The camera of a small aerial gimbal rests on this part, which is held at one end only. Datum: the middle of that end, on the camera's face; x runs along the part, z away from the camera.

- Support: a 2 mm upright plate at x = 0, ending at z = 4, with 2.7 mm holes at y = ±7.5, z = 2. Its screws reach 3 mm past it.
- Camera: 59 mm along x, 30 mm deep, its centre at x = 36. It must not be scratched.
- A strap, 20 × 1 mm, goes round camera and part, and must be able to stay threaded on when the camera is off.
- Sensor board behind: 15.5 × 20.5 mm from x = 3.7, with 2.2 mm holes at x = 6.7, y = ±7.5. Its M2 screws reach 2 mm past board and film.
- In a hard landing the camera presses with 9 N.
- Lightness counts. 2,000 a year.

The support's screws enter the end face, and that sets the thickness: 4 mm leaves 0.75 mm beside an M2.5 thread. I mill the part from 6061-T6, 62 × 24.5 mm, and anodise it.

The sensor's M2 holes must not break through under the camera. They are drilled 3.2 mm deep with flat bottoms and tapped 2.6 mm, which takes the 2 mm of screw and leaves a 0.8 mm floor. The end holes stop at x = 5, about 0.7 mm short of them.

A wide window lightens the middle. Two slots, 42.5 × 2.5 mm, take the strap; from the sensor's edge to their far end there is 33.8 mm for its 20 mm width. Edges on the camera's side are broken by 0.25 mm, and the free corners have a 4 mm radius.

The openings leave 9 mm of width. In the landing, 9 N × 24 mm on 9 × 4 mm gives 9 MPa. The end screws work harder: 9 × 36 / 2 mm of lever is 162 N, or 81 N each.

The part in FreeCAD (millimetres):

```python
"""Camera tray. x runs from the support; the camera sits on z = 0."""

import math
import FreeCAD as App
import Part
from FreeCAD import Vector

M2 = {"d": 2, "drill": 1.6}
M2_5 = {"d": 2.5, "drill": 2.05}
DRILL_POINT = 118
LINK_W = 24.5  # the tray's width
CORNER_PITCH = 15  # between the support's two screws
EDGE_BREAK = 0.25  # chamfer round the outline and openings, on the camera's side
TRAY_T = 4
TRAY_L = 62
TRAY_CORNER_R = 4
TRAY_WINDOW = (7, 57.5, 10.5)  # from, to, width
STRAP_SLOT = (10.5, 53, 2.5)
STRAP_SLOT_OFF = 10
TRAY_TAP, TRAY_DRILL = 3.7, 4.4
SENSOR_TAP, SENSOR_DRILL, SENSOR_POINT = 2.6, 3.2, 180  # flat-bottomed, so that the camera's face stays whole
SENSOR_HOLE_X, SENSOR_HOLE_PITCH = 3, 15
SENSOR_AT = 3.7  # the sensor board's edge, from the support


def corner_holes(x):
    return [(x, -CORNER_PITCH / 2), (x, CORNER_PITCH / 2)]


def tapped_hole(thread, tap_depth, drill_depth, at, direction, angle=DRILL_POINT):
    """A blind tapped hole from a point along a direction."""
    drill_r = thread["drill"] / 2
    hole = Part.makeCylinder(thread["d"] / 2, tap_depth, at, direction)
    hole = hole.fuse(Part.makeCylinder(drill_r, drill_depth, at, direction))
    if angle < 180:
        point = drill_r / math.tan(math.radians(angle / 2))
        hole = hole.fuse(Part.makeCone(drill_r, 0, point, at + direction * drill_depth, direction))
    return hole.removeSplitter()


def slot(start, end, width, off=0):
    """A round-ended opening through the tray."""
    r = width / 2
    x1, x2 = start + r, end - r
    wire = Part.Wire([
        Part.LineSegment(Vector(x1, off - r, 0), Vector(x2, off - r, 0)).toShape(),
        Part.Arc(Vector(x2, off - r, 0), Vector(end, off, 0), Vector(x2, off + r, 0)).toShape(),
        Part.LineSegment(Vector(x2, off + r, 0), Vector(x1, off + r, 0)).toShape(),
        Part.Arc(Vector(x1, off + r, 0), Vector(start, off, 0), Vector(x1, off - r, 0)).toShape(),
    ])
    return Part.Face(wire).extrude(Vector(0, 0, TRAY_T))


SENSOR_HOLES = [(SENSOR_HOLE_X, side * SENSOR_HOLE_PITCH / 2) for side in (-1, 1)]
SENSOR_SCREWS = [(SENSOR_AT + x, y) for x, y in SENSOR_HOLES]

tray = Part.makeBox(TRAY_L, LINK_W, TRAY_T, Vector(0, -LINK_W / 2, 0))
# the two upright edges at the far end
corners = [e for e in tray.Edges
           if e.CenterOfMass.x > TRAY_L - 0.01 and abs(e.CenterOfMass.y) > LINK_W / 2 - 0.01]
tray = tray.makeFillet(TRAY_CORNER_R, corners)

tray = tray.cut(slot(*TRAY_WINDOW))
for side in (-1, 1):
    tray = tray.cut(slot(*STRAP_SLOT, side * STRAP_SLOT_OFF))

tray = tray.makeChamfer(EDGE_BREAK, [e for e in tray.Edges if e.CenterOfMass.z < 0.01])

for x, y in SENSOR_SCREWS:
    tray = tray.cut(tapped_hole(M2, SENSOR_TAP, SENSOR_DRILL, Vector(x, y, TRAY_T), Vector(0, 0, -1), SENSOR_POINT))
for x, y in corner_holes(0):
    tray = tray.cut(tapped_hole(M2_5, TRAY_TAP, TRAY_DRILL, Vector(x, y, TRAY_T / 2), Vector(1, 0, 0)))

result = tray
Part.show(result)
```
